Each coil end in a small motor is wrapped round a post and soldered there, and the same post joins it to a circuit board. The post stands in a moulded plastic shelf, in a blind hole 0.55 mm wide and 1.3 mm deep. Measured up from the shelf, the board lies between 1.4 and 2.2 mm and has a 0.8 mm hole; earthed metal begins at 3.9 mm and should stay at least 1.4 mm away. The wire is 0.18 mm thick and carries 0.4 A, or 1.2 A at peak. One motor has 24 posts, so 2.4 million are needed a year.

At 2.4 million a year this has to come off a header, from wire, with no cutting. Brass C260 forms well cold, and a tin coat makes it solder readily.

The pin is 0.6 mm across its knurl. That is 0.05 mm more than the hole, so it holds in the plastic by itself, and the same knurl grips the wrapped wire. It leaves 0.1 mm all round in the board's hole for solder.

Its length is 3.7 mm: 1.3 in the shelf, 1.4 for the wire, 0.8 through the board and 0.2 above it for the solder to climb. The tip then stays 1.5 mm from earthed metal. Both ends are pointed alike, so a feeder needn't turn the pin, and either end finds its hole.

CAD program (OpenSCAD, mm):

```openscad
// Terminal pin. Z runs up from its lower end, which sits 1.3 below the top of the shelf.

$fn = 96;

terminal_d = 0.6;
terminal_l = 3.7;

// A knurled pin with both ends pointed; its diameter is that over the knurl.
module pin(d, length) {
    r = d / 2;
    point = d / 8;
    rotate_extrude()
        polygon([
            [0, 0],
            [r - point, 0],
            [r, 2 * point],
            [r, length - 2 * point],
            [r - point, length],
            [0, length]
        ]);
}

pin(terminal_d, terminal_l);
```
